- Carries a drone's flight controller above its power board, inside a closed hub.
- Controller: 44 x 62 x 13 mm, 55 g, centred, long side fore and aft. It sits on a 3 mm foam pad, 40 x 58, stuck to the shelf.
- Support: four M3 threaded standoffs at (±26, ±26) mm from the centre, with flat tops. The upper 5.4 mm of each thread is free.
- Load: 5 g in a hard landing, about 3 N.
- It goes in and out through a round opening 132 mm across.
- 60 are needed a year.

3 N on four posts asks almost nothing, so the shelf is a flat plate of 1.2 mm 6061-T6, lasered and tumbled.

The free thread limits the screws. An M3 x 6 through 1.2 mm of sheet goes 4.8 mm into the standoff and stops 0.6 short of the end of the free thread.

The plate is 64 x 68. Across, that leaves 6 mm from hole centre to edge. Lengthwise, it carries the 62 mm controller with 3 mm to spare at each end. Button heads 5.7 across stay about 1 mm clear of the controller's sides, so it can be lifted off its pad with the screws in. With 6 mm corner radii the shelf measures less than 94 across its diagonal and passes the 132 opening easily.

CAD program (FreeCAD, mm):

```python
"""Pilot shelf."""

import FreeCAD as App
import Part
from FreeCAD import Vector

HATCH_T = 1.2
STACK_X = 26
SHELF_W = 64
SHELF_L = 68
CORNER_R = 6
UP = Vector(0, 0, 1)
CLEARANCE = {2: 2.4, 2.5: 2.9, 3: 3.4, 4: 4.5, 5: 5.5}


def clear(size, places, thickness):
    """Clearance holes down through a plate that lies on z = 0."""
    return [Part.makeCylinder(CLEARANCE[size] / 2, thickness + 2, Vector(x, y, -1)) for x, y in places]


def corners(width, length, x=0, y=0):
    return [(x + i * width / 2, y + j * length / 2) for i, j in ((1, 1), (-1, 1), (-1, -1), (1, -1))]


def panel(width, length, radius, thickness):
    plate = Part.makeBox(width, length, thickness, Vector(-width / 2, -length / 2, 0))
    upright = [e for e in plate.Edges if abs(e.tangentAt(e.FirstParameter).dot(UP)) > 0.99]
    return plate.makeFillet(radius, upright)


STACK = corners(2 * STACK_X, 2 * STACK_X)
SHELF_HOLES = clear(3, STACK, HATCH_T)

result = panel(SHELF_W, SHELF_L, CORNER_R, HATCH_T).cut(SHELF_HOLES)
Part.show(result)
```
